A stacker's battery slides out through an opening in either side wall. Design the door for it, which one person takes off and refits quickly.

Heights are from the bay floor, depths from the wall's outer face, widths from the opening's middle.

- Opening: 207 mm wide, from 4 mm below the floor to 626 mm above; the door's face lies flush with the wall.
- On the floor stand two round pins, 13 mm across and 8 mm high, at ±30 mm and 28 mm deep.
- The battery carries a ledge whose top is at 542 mm, ±64 mm wide, beginning 16 mm deep. It has two M6 threads right above the pins.
- A charging socket from 570 mm upwards stays free.
- The battery's handle comes within 8 mm of the outer face.
- The battery's side stands 48 mm deep. The battery slides on two strips on the floor, 8 mm high, which lie between 76.5 and 96.5 mm to either side of the middle and begin 20 mm deep.
- Someone may lean on the middle with 200 N.
- 300 a year.

Pins below and threads above suggest a door that drops on and is held by two screws. Lifting it 10 mm clears the pins.

It is 2 mm DC01 sheet, laser-cut, bent and powder-coated. That leaves 6 mm to the battery's handle. The face is 202 mm wide, 2.5 mm short of the opening at each side, and ends at 544 mm, below the charging socket.

Flanges at foot and top run 42 mm inwards. The lower one has 14 mm holes for the 13 mm pins. The upper one lies on the ledge with 7.5 mm holes, so the M6 screws find their threads although battery and wall vary. Both narrow to 128 mm, the ledge's width, which also lets the lower one in between the slide strips.

The sides are folded in by 24 mm for stiffness. Leaning with 200 N then gives about 40 MPa in the folds and bends the whole door by 0.2 mm. Under a hand 80 mm across, the face also gives between the folds, by about 0.9 mm and with about 60 MPa. That makes 1.1 mm of the 6 mm to the handle. A 96 × 8 mm slot runs across the upper part.

The part in build123d (millimetres):

```python
"""Battery door. Its face lies on y = 0, with the bay toward -y, and its foot on z = 0, which is 1.5 mm above the bay floor. It drops over two pins and is screwed to the battery's ledge."""

import math
from build123d import *

CLEAR = {3: 3.4, 4: 4.5, 5: 5.5, 6: 6.6, 8: 9.0, 10: 11.0, 12: 13.5, 16: 17.5}  # ISO 273 medium
HALF = 400
DOOR_X0 = 184
DOOR_X1 = 391
DOOR_TOP = 718
DOOR_T = 2
BALLAST_T = 50
DOOR_FIXINGS = [(x, s * 372) for s in (-1, 1) for x in (257.5, 317.5)]  # pins below, screws above
LEG_TOP = 74


def outline(corners, plane=Plane.XY):
    """A face through corners (u, v), rounded where one is (u, v, radius)."""
    with BuildSketch(plane) as face:
        Polygon(*[corner[:2] for corner in corners], align=None)
        for u, v, radius in (corner for corner in corners if len(corner) > 2):
            fillet(face.vertices().sort_by_distance((u, v, 0))[0], radius)
    return face.sketch


def mirrored(corners, axis=1):
    """Half an outline and its mirror image, in which that coordinate changes sign."""
    return [*corners, *[tuple(-c if k == axis else c for k, c in enumerate(corner)) for corner in reversed(corners) if corner[axis]]]


def beside(line, offset):
    """The line moved to its left by offset; bend radii follow."""
    ways = [(Vector(*b[:2]) - Vector(*a[:2])).normalized() for a, b in zip(line, line[1:])]
    moved = []
    for corner, before, after in zip(line, [ways[0], *ways], [*ways, ways[-1]]):
        middle = before + after
        point = Vector(*corner[:2]) + Vector(-middle.Y, middle.X) * (offset / (1 + before.dot(after)))
        moved.append((point.X, point.Y, *[radius - math.copysign(1, before.cross(after).Z) * offset for radius in corner[2:]]))
    return moved


def sheet_section(line, thickness, plane=Plane.XY):
    """The section of bent sheet that lies to the left of a line."""
    return outline([*line, *reversed(beside(line, thickness))], plane)


UP = (0, 0, 1)
DOWN = (0, 0, -1)
BOTTOM = (Align.CENTER, Align.CENTER, Align.MIN)


def facing(point, way):
    """A place at point whose z axis is way; its x axis is as near to x as can be, or else to y."""
    way = Vector(way).normalized()
    guide = Vector(0, 1, 0) if abs(way.X) > 0.9 else Vector(1, 0, 0)
    return Plane(origin=point, x_dir=guide - way * guide.dot(way), z_dir=way).location


def rods(points, way, diameter, length, mode=Mode.ADD):
    """Round bosses that stand on points."""
    with Locations(*[facing(point, way) for point in points]):
        Cylinder(diameter / 2, length, align=BOTTOM, mode=mode)


def holes(points, way, diameter, depth):
    """Holes that go in at points."""
    rods(points, way, diameter, depth, Mode.SUBTRACT)


def slab(corners, z0, z1, mode=Mode.ADD, plane=Plane.XY):
    """An outline extruded between two heights."""
    extrude(outline(corners, plane.offset(z0)), amount=z1 - z0, dir=plane.z_dir, mode=mode)


BAY_FLOOR, DOOR_X = LEG_TOP + 2 * BALLAST_T, (DOOR_X0 + DOOR_X1) / 2
DOOR_FOOT = BAY_FLOOR + 1.5
DOOR_FLANGE = 64

half, high, bend = (DOOR_X1 - DOOR_X0) / 2 - 2.5, DOOR_TOP - DOOR_FOOT, 2 * DOOR_T
fixings = [(x - DOOR_X, y - HALF) for x, y in DOOR_FIXINGS if y > 0]
with BuildPart() as door:
    extrude(sheet_section([(-42, 0), (0, 0, bend), (0, high, bend), (-42, high)], DOOR_T, Plane.YZ), amount=half - 8, both=True)
    slab(mirrored([(-half, 0), (-half, -14), (-DOOR_FLANGE, -22), (-DOOR_FLANGE, -42, 6)], 0), 0, high, Mode.INTERSECT)
    extrude(sheet_section([(half, -24), (half, 0, bend), (-half, 0, bend), (-half, -24)], DOOR_T, Plane.XY.offset(8)), amount=high - 16, dir=UP)
    with BuildSketch(Plane.XZ), Locations((0, 685 - DOOR_FOOT)):
        SlotOverall(96, 8)
    extrude(amount=DOOR_T, mode=Mode.SUBTRACT)
    holes(fixings, UP, 14, DOOR_T)
    holes([(x, y, high) for x, y in fixings], DOWN, CLEAR[6] + 0.9, DOOR_T)

result = door.part
```
